We need a cover for the four AAA cells of a toy. Toy rules say that it opens only with a tool and that its screws stay with it.

Datum: x, y from the middle of the battery bay, y rearward; z up from the case's rim. The case is 49 wide outside. Its bay is 46.4 wide and 48.4 long at the floor, 0.2 more each way at the rim, and its back wall stands up to z 3 behind y 24.2. Cells reach z 1.5. Screw bosses with 1.8 pilots end at z 0 at (±28, -1.2).

The screws are 2.3 x 7 with 4.4 heads, and waisted to 1.6 for 2 mm under the head. The motor's mount stands in front of y -24.2 and behind y 24.3, so the lid comes in from the side, with its screws passing over the cells. Volume is 50,000 a year.

The captive screws settle the lugs. Their holes are 1.9: wider than the 1.6 waist and narrower than the 2.3 thread. A screw is wound through once, then spins freely and can't drop out. The lug floor is 1.5 thick, so 0.5 of the 2 mm waist stays free.

The lid is 3 high with a 1.2 top, which puts its underside at z 1.8, 0.3 over the largest cell. It runs from y -24.1 to 23.8 and so passes between the mount's two legs. Lifted 7, its screw tips are at z 1.5, level with the largest cells, and the screws' 0.5 of play lets them clear.

Short tongues at both sides reach 0.7 into the bay. The screws stand 5.5 below the lid and so bite first; the tongues only guide its sides over the last 0.7, with 0.2 to spare on each.

It is moulded in ABS in a straight pull. The pocket, tongues, lug blends and screw holes are still drawn without draft, and would drag in the mould. They must get the outer walls' 0.7 degrees before the tool is cut; over the tallest, 2.9, that takes less than 0.04 a side, which the fits can spare. The lugs blend into the sides with 2.4 radii, and pairs of low ribs on top follow the cells.

CAD program (build123d, mm):

```python
"""Battery lid."""

import math
from build123d import *

DRAFT = 0.7  # degrees, on the outer walls and the round lugs
SLOPE = math.tan(math.radians(DRAFT))
UP = (Align.CENTER, Align.CENTER, Align.MIN)
DOWN = (Align.CENTER, Align.CENTER, Align.MAX)
COUNTERBORE = 4.8
KEEPER_D = 1.9
CELL_PITCH = 11.8
CELL_X = [(k - 1.5) * CELL_PITCH for k in range(4)]
CASE_W, CASE_L, CASE_T = 49, 50.8, 1.2
BAY_W = CASE_W - 2 * CASE_T - 0.2
BAY_L = CASE_L - 2 * CASE_T
LID_H = 3
LID_LUGS = [(-28, -1.2), (28, -1.2)]
LUG_D = 6.8
LUG_H = 3.4
LUG_FLOOR = 1.5
LUG_BLEND = 2.4
LID_RIB_L, LID_RIB_W, LID_RIB_H, LID_RIB_GAP, LID_RIB_Y = 38.5, 1.1, 0.6, 3.2, 0.5


def peg(d, height):
    """A drafted round, d across on z = 0, that narrows toward the given height above or below."""
    ends = (d / 2, d / 2 - SLOPE * abs(height))
    return Solid.make_cone(*ends, abs(height), Plane((0, 0, 0), z_dir=(0, 0, height)))


def box_outline(z, width, front, back, front_r, back_r):
    with BuildSketch(Plane.XY.offset(z)) as outline:
        with Locations((0, (front + back) / 2)):
            Rectangle(width, back - front)
        fillet(outline.vertices().group_by(Axis.Y)[0], front_r)
        fillet(outline.vertices().group_by(Axis.Y)[-1], back_r)
    return outline.sketch


front, under = 0.1 - BAY_L / 2, LID_H - CASE_T
with BuildPart() as lid:
    extrude(box_outline(0, CASE_W, front, BAY_L / 2 - 0.4, 1, 0.6), LID_H, taper=DRAFT)
    fillet(lid.edges().group_by(Axis.Z)[-1], 0.4)
    with BuildSketch():  # the lugs blend into the sides
        (lug_x, lug_y), blend_x = LID_LUGS[1], CASE_W / 2 + LUG_BLEND - 0.25
        reach = math.sqrt((LUG_D / 2 + LUG_BLEND - 0.15) ** 2 - (lug_x - blend_x) ** 2)
        Polygon((CASE_W / 2 - 0.8, lug_y - reach), (blend_x, lug_y - reach), (lug_x, lug_y), (blend_x, lug_y + reach), (CASE_W / 2 - 0.8, lug_y + reach), align=None)
        with Locations((blend_x, lug_y - reach), (blend_x, lug_y + reach)):
            Circle(LUG_BLEND, mode=Mode.SUBTRACT)
        mirror(about=Plane.YZ)
    extrude(amount=LID_H - 0.1)
    with Locations(*LID_LUGS):
        add(peg(LUG_D, LUG_H))
    with Locations((0, front + CASE_T + BAY_L / 2)):
        Box(BAY_W + 0.2, BAY_L, under, align=UP, mode=Mode.SUBTRACT)
    with GridLocations(BAY_W - 1.1, 0, 2, 1):  # tongues that enter the bay with 0.2 a side
        Box(0.9, 24, 0.7, align=DOWN)
    with GridLocations(BAY_W - 0.7, 0, 2, 1):
        Box(1.3, 24, under, align=UP)
    with BuildSketch(Plane.XY.offset(LID_H)):
        with Locations(*[(x + side * LID_RIB_GAP / 2, LID_RIB_Y) for x in CELL_X for side in (-1, 1)]):
            SlotOverall(LID_RIB_L, LID_RIB_W, rotation=90)
    extrude(amount=LID_RIB_H, taper=10)
    with Locations(*[(x, y, LUG_H) for x, y in LID_LUGS]):
        CounterBoreHole(KEEPER_D / 2, COUNTERBORE / 2 - 0.1, LUG_H - LUG_FLOOR)
    with Locations(*[(x, y, LUG_FLOOR) for x, y in LID_LUGS]):
        Cone(KEEPER_D / 2 - 0.1, KEEPER_D / 2 + 0.3, 0.4, align=DOWN, mode=Mode.SUBTRACT)

result = lid.part
```
